- Front cover of a webcam head, and the face the user sees.
- Datum: lens axis; z forward from the head's back.
- Rear shell: rim at z = 23, outline 82.2 x 34.8 mm, wall 1.8 mm. Two bosses for 2 x 6 screws (3.8 mm heads) end at (±27, 0), z = 9.8, inside 7.4 mm board notches.
- Focus ring: 21.7 mm across where it passes through. Its 24.4 mm flange must be stopped at z = 25.8.
- Lamps: 3 mm, at (±14.7, −8.2), tips at z = 25.2.
- Microphone: in a soft boot 7.6 mm across, at (−27.6, −7.5).
- A flat spring at y = −13.25 must be kept from sliding forward past z = 17.2. Its front edge is 14 mm wide.
- A 1 mm cross-shaped panel of translucent PC, 61 x 25.1 mm, lies flush in the front and covers the screws and the lamps, which shine through it.
- Head depth 31 mm at most without the ring. 200,000 a year.

The cover must close the head with no screw in sight, so the screws run down two hollow pillars whose mouths lie under the panel. It is one ABS moulding, parted at the seam.

- The face is 2.2 mm thick with its inside at z = 25.8, where the ring's flange stops. The 22.7 mm hole leaves the ring 0.5 mm all round and catches 0.85 mm of flange.
- The pillars are 6.3 mm across at the foot, so they pass the board's notches. A 1.4 mm floor under each screw head leaves 4.6 mm of screw in the boss.
- A 1.2 mm tongue locates the cover in the shell.
- The panel's recess is 1 mm deep with a 0.25 mm gap round the edge.
- A collar grips the microphone's boot behind a 1.6 mm hole.
- Two drafted fingers reach back to z = 17.2 and hold the spring in.
- The long edges are bevelled, and two fields of 0.9 mm blind dots fill the ends.

CAD program (CadQuery, mm):

```python
"""Faceplate."""

from math import radians, sqrt, tan
import cadquery as cq

SEAM = (82.2, 34.8, 24.7, 10.5)  # length, width, end radius, corner radius
FACE = (80, 32.6, 23.6, 9.4)
DEPTH = 28
SEAM_Z = 23
WALL, FACE_T, RIM_T, TONGUE = 1.8, 2.2, 3, 1.2
LAND, BEVEL_X, BEVEL_Y = 1.5, 14.7, 15.3
DOT_D, DOT_X, DOT_ARC, DOT_PITCH = 0.9, 37.8, 21.4, (2.95, 1.5)
PANEL, PANEL_ARM, PANEL_T, PANEL_GAP = (16.5, 12.55), (20, 4.45, 30.5), 1, 0.25  # corner; root, half width and tip of an arm
MIC_AT, MIC_HOLE = (-27.6, -7.5), 1.6
LAMPS = [(14.7, -8.2), (-14.7, -8.2)]
PILLARS, PILLAR_D, PILLAR_FLOOR = [(-27, 0), (27, 0)], 6.3, 1.4  # screws under the panel
INSIDE_Z = DEPTH - FACE_T
BOARD_Z = 9.8
SCREW_HOLE = 2.2
RING_HOLE = 22.7
MIC_D = 6
BOOT_T = 0.8
NECK_Z = 7
PAD_Y = 13.25
FORK_BACK = 10
FORK_TOP = 14
RIB_T = 1.2
DRAFT = 0.6


def pill(size, inset=0):
    """The head's outline: straight sides, barrel ends, round corners."""
    length, width, end_r, corner_r = size
    x, y, r = length / 2 - inset, width / 2 - inset, end_r - inset
    corner = x - r + sqrt(r * r - y * y)
    outline = (
        cq.Workplane("XY")
        .moveTo(-corner, y)
        .lineTo(corner, y)
        .threePointArc((x, 0), (corner, -y))
        .lineTo(-corner, -y)
        .threePointArc((-x, 0), (-corner, y))
        .close()
        .val()
    )
    return outline.fillet2D(corner_r - inset, outline.Vertices())


def cross(grow=0):
    """The centre panel's outline."""
    (x, y), (root, half, tip) = PANEL, PANEL_ARM
    end = tip - 1.2
    outline = (
        cq.Workplane("XY")
        .moveTo(-end, half)
        .lineTo(-root, half)
        .lineTo(-x, y)
        .lineTo(x, y)
        .lineTo(root, half)
        .lineTo(end, half)
        .threePointArc((tip, 0), (end, -half))
        .lineTo(root, -half)
        .lineTo(x, -y)
        .lineTo(-x, -y)
        .lineTo(-root, -half)
        .lineTo(-end, -half)
        .threePointArc((-tip, 0), (-end, half))
        .close()
        .val()
    )
    outline = outline.fillet2D(2.4, outline.Vertices())
    return outline.offset2D(grow)[0] if grow else outline


def drafted(*rows):
    """A ruled solid through the head's outlines: (size, inset, z) each."""
    return cq.Solid.makeLoft(
        [pill(size, inset).moved(cq.Location((0, 0, z))) for size, inset, z in rows], True
    )


dots = [(k * (DOT_X - i * DOT_PITCH[0] - DOT_ARC + sqrt(DOT_ARC**2 - (j * DOT_PITCH[1]) ** 2)), j * DOT_PITCH[1])
        for k in (1, -1) for i in range(6) for j in range(-9, 10) if i < 3 or abs(j) > 3]

body = cq.Workplane(obj=drafted((SEAM, 0, SEAM_Z), (SEAM, 0.05, SEAM_Z + LAND), (FACE, 0, DEPTH)))

# Bevels on the long edges
for k in (1, -1):
    sections = [
        cq.Wire.makePolygon(
            [
                cq.Vector(-BEVEL_X, k * y, z),
                cq.Vector(BEVEL_X, k * y, z),
                cq.Vector(BEVEL_X + 7, k * (y + 3), z),
                cq.Vector(-BEVEL_X - 7, k * (y + 3), z),
            ],
            close=True,
        )
        for y, z in ((BEVEL_Y, DEPTH), (SEAM[1] / 2, SEAM_Z + LAND + 0.1))
    ]
    body = body.cut(cq.Solid.makeLoft(sections, True))

# Tongue, room, screw pillars and microphone collar
body = body.union(drafted((SEAM, WALL + 0.25, SEAM_Z - TONGUE), (SEAM, WALL + 0.1, SEAM_Z)))
body = body.cut(drafted((SEAM, RIM_T, SEAM_Z - TONGUE), (SEAM, RIM_T + 0.1, INSIDE_Z)))
for x, y in PILLARS:
    foot = cq.Vector(x, y, BOARD_Z)
    floor = cq.Vector(x, y, BOARD_Z + PILLAR_FLOOR)
    body = (
        body.union(cq.Solid.makeCone(PILLAR_D / 2, PILLAR_D / 2 + 0.2, INSIDE_Z - BOARD_Z, foot))
        .cut(cq.Solid.makeCylinder(SCREW_HOLE / 2, PILLAR_FLOOR, foot))
        .cut(cq.Solid.makeCone(PILLAR_D / 2 - 1.1, PILLAR_D / 2 - 0.9, DEPTH - BOARD_Z, floor))
    )
body = body.union(
    cq.Workplane("XY", origin=(*MIC_AT, INSIDE_Z))
    .circle(MIC_D / 2 + BOOT_T + 1)
    .circle(MIC_D / 2 + BOOT_T - 0.02)
    .extrude(-3)
)

# Two fingers keep the swivel spring down
finger_h = INSIDE_Z - NECK_Z - FORK_BACK
spread = 2 * finger_h * tan(radians(DRAFT))
for x in (-(FORK_TOP - 2) / 2, (FORK_TOP - 2) / 2):
    body = body.union(
        cq.Workplane("XY", origin=(x, -PAD_Y, NECK_Z + FORK_BACK + 0.2))
        .rect(RIB_T, 2.6)
        .workplane(offset=finger_h)
        .rect(RIB_T + spread, 2.6 + spread)
        .loft(ruled=True)
    )

body = body.cut(
    cq.Workplane(obj=cross(PANEL_GAP))
    .toPending()
    .extrude(PANEL_T)
    .translate((0, 0, DEPTH - PANEL_T))
)
body = body.cut(
    cq.Workplane("XY", origin=(0, 0, DEPTH)).pushPoints(dots).circle(DOT_D / 2).extrude(-0.6)
)
body = body.cut(
    cq.Workplane("XY", origin=(0, 0, DEPTH))
    .circle(RING_HOLE / 2)
    .pushPoints([MIC_AT])
    .circle(MIC_HOLE / 2)
    .pushPoints(LAMPS)
    .circle(1.7)
    .extrude(-FACE_T)
)

result = body
```
